- Carries a rubber tyre on the shaft of a small gearmotor; four to a toy-sized car, 12,000 a year.
- Datum: the tyre's middle plane on the axle, z outboard.
- Shaft: 3 mm, 2.5 over a flat that runs from z = -5.35, where it ends in a step, to 3.05.
- Gearbox, 12 × 10 mm: its face is at z = -6.25, with a 3.9 mm bush standing out to -5.65. It doesn't turn and must not be touched.
- Tyre: 18 mm wide, 30 mm bore, with an inner channel 35.8 mm in diameter, 10 mm wide at its mouth and 8 at its floor.
- Torque: up to 0.062 N m. Blow on the tread, square to the axle, when the car runs into a wall: 30 N.
- Owners push the wheel on and pull it off by hand, many times.
- An optical sensor on the inboard side should be able to count about a dozen steps a turn.
- Stay within the tyre's side faces.

Hand fitting and full torque pull against each other, so I separate them. The D-bore's flat carries the torque: 62 N mm on a 0.75 mm lever is 83 N over half the flat, 1.1 × 7.7 mm, or 10 MPa on average and about twice that at the flat's edge. ABS bears that. The round of the bore is 3.1 mm, clear of the shaft, and two crush ribs with their tips on 2.8 mm push the shaft onto the flat. A 0.7 mm slit through the boss lets it spring. The pull-off force, and how far the slit boss opens under full torque, need a trial.

The boss ends 0.2 mm short of the shaft's step and 0.5 mm clear of the bush. Around it the hub is hollow, with a 12.3 mm inner radius against the gearbox's 7.8 mm corners.

The step is too weak a stop: the bore's lead-in leaves only 0.2 mm² of a boss that ends on it, which yields at about 9 N (ABS at 45 MPa), and by 35 N such a boss has sunk 0.3 mm and rubs on the bush, which a firm push by hand can do. So the bore ends in a floor at z = 3.05, with only the slit running on through, and the shaft's tip stops on 3.7 mm², which bears about 165 N. The 0.2 mm at the step, twice the moulding tolerance, lets the tip stop first.

Outside, a 36.4 mm ring stretches the tyre, and twelve cleats 8 mm long fill the channel and hold the tyre sideways. Twelve teeth on the inboard rim serve the sensor.

It is moulded, parted on the ring that the tyre hides, with 1° of draft on its main walls.

The model, in CadQuery:

```python
"""Hub."""

import math
import cadquery as cq

TRACK = 77.5
MOTOR_FACE = 32.5  # from the car's middle to each gearbox's front plate
SEAT_W = 8
HUB_D, HUB_WALL, HUB_FACE, HUB_BACK = 29.8, 2.6, 5, -4
DISH_D, DISH_DEEP, WEB_T = 25, 0.6, 2
BOSS_D, BOSS_TOP = 7.4, 5.5
SLIT_W, SLIT_REACH = 0.7, 7.3
TEETH, TOOTH_W, TOOTH_L = 12, 4, 4.3
RING_D, RING_T, CLEAT_W = 36.4, 1.8, 2  # the tyre is stretched over ring and cleats
BORE_PLAY, LEAD_IN = 0.1, 0.3  # the round of the bore is clear of the shaft, so that a hand pulls the wheel off
BORE_RIBS = (30, 150)  # two ribs push the shaft onto its flat
CRUSH, CRUSH_RIB = 0.2, 0.25  # sharp ribs grip the shaft, tight by twice the moulding tolerance
DRAFT = 1
SHAFT_D = 3
SHAFT_FLAT = 2.5
SHAFT_L = 9.3
SHAFT_STEP = 0.9
STEP_PLAY = 0.2  # the boss ends short of the step where the flat ends, so that the shaft's tip stops first
BOSS_END = MOTOR_FACE + SHAFT_STEP + STEP_PLAY - TRACK / 2
BORE_END = MOTOR_FACE + SHAFT_L - TRACK / 2  # the floor that the shaft's tip stops on


def shaft_section(plane, less=0.0):
    """The N20 output shaft: 3 mm, 2.5 over the flat, which faces -y."""
    radius = (SHAFT_D - less) / 2
    flat = SHAFT_D / 2 - SHAFT_FLAT + less / 2
    half = math.sqrt(radius**2 - flat**2)
    return plane.moveTo(half, flat).threePointArc((0, radius), (-half, flat)).close()


lean = math.tan(math.radians(DRAFT))
outer, inner, boss = HUB_D / 2, HUB_D / 2 - HUB_WALL, BOSS_D / 2
dish = HUB_FACE - DISH_DEEP
web = dish - WEB_T
points = [
    (0, BOSS_END), (boss - lean * (web - BOSS_END), BOSS_END), (boss, web),
    (inner - lean * (web - HUB_BACK), web), (inner, HUB_BACK), (outer + lean * HUB_BACK, HUB_BACK),
    (outer, -RING_T / 2), (RING_D / 2 - 0.2, -RING_T / 2), (RING_D / 2, 0), (RING_D / 2 - 0.2, RING_T / 2), (outer, RING_T / 2),
    (outer - lean * HUB_FACE, HUB_FACE), (DISH_D / 2, HUB_FACE), (DISH_D / 2 - DISH_DEEP, dish),
    (boss, dish), (boss - 0.1, BOSS_TOP), (0, BOSS_TOP),
]
section = (
    cq.Sketch()
    .polygon(points + points[:1])
    .vertices(cq.selectors.BoxSelector((1, web - 0.01, -1), (outer, web + 0.01, 1)))
    .fillet(0.8)
    .reset()
    .vertices(cq.selectors.BoxSelector((1, dish + 0.1, -1), (outer, BOSS_TOP + 1, 1)))
    .fillet(0.5)
    .reset()
)
hub = cq.Workplane("XZ").placeSketch(section).revolve(360, (0, 0, 0), (0, 1, 0))

# the ring of teeth on the inner rim
teeth = (
    cq.Workplane("XY", origin=(0, 0, HUB_BACK))
    .polarArray(inner + HUB_WALL / 2 - 0.08, 0, 360, TEETH)
    .rect(HUB_WALL - 0.35 - 2 * 0.4, TOOTH_W - 2 * 0.4)
    .offset2D(0.4)
    .extrude(-TOOTH_L, taper=2 * DRAFT)
)

# cleats that carry the tyre
cleat_l = RING_D / 2 - outer + 0.2
cleats = (
    cq.Workplane("XY")
    .polarArray(RING_D / 2 - 0.3 - cleat_l / 2, 0, 360, TEETH)
    .rect(cleat_l, CLEAT_W)
    .extrude(SEAT_W / 2, taper=DRAFT)
)
hub = hub.union(teeth).union(cleats).union(cleats.mirror("XY"))

# D bore for the N20 shaft, with a floor for its tip
bore_l = BORE_END - BOSS_END
bore = cq.Workplane("XY", origin=(0, 0, BOSS_END)).circle((SHAFT_D + BORE_PLAY) / 2).extrude(bore_l)
below_flat = (
    cq.Workplane("XY", origin=(0, -SHAFT_FLAT, BOSS_END))
    .rect(SHAFT_D, SHAFT_D)
    .extrude(bore_l)
)
ribs = (  # crush ribs
    cq.Workplane("XY", origin=(0, 0, BOSS_END))
    .polarArray((SHAFT_D - CRUSH) / 2 + CRUSH_RIB, BORE_RIBS[0], BORE_RIBS[1] - BORE_RIBS[0], len(BORE_RIBS))
    .polygon(4, 2 * CRUSH_RIB)
    .extrude(bore_l)
)
hub = hub.cut(bore.cut(below_flat).cut(ribs))

# the slit runs right through, so that the boss springs
slit = (
    cq.Workplane("XY", origin=(0, SLIT_REACH / 2, BOSS_END))
    .slot2D(SLIT_REACH, SLIT_W, 90)
    .extrude(BOSS_TOP - BOSS_END)
)
lead_in = shaft_section(cq.Workplane("XY", origin=(0, 0, BOSS_END)), -2 * LEAD_IN).extrude(LEAD_IN + CRUSH, taper=45)

result = hub.cut(slit).cut(lead_in)
```
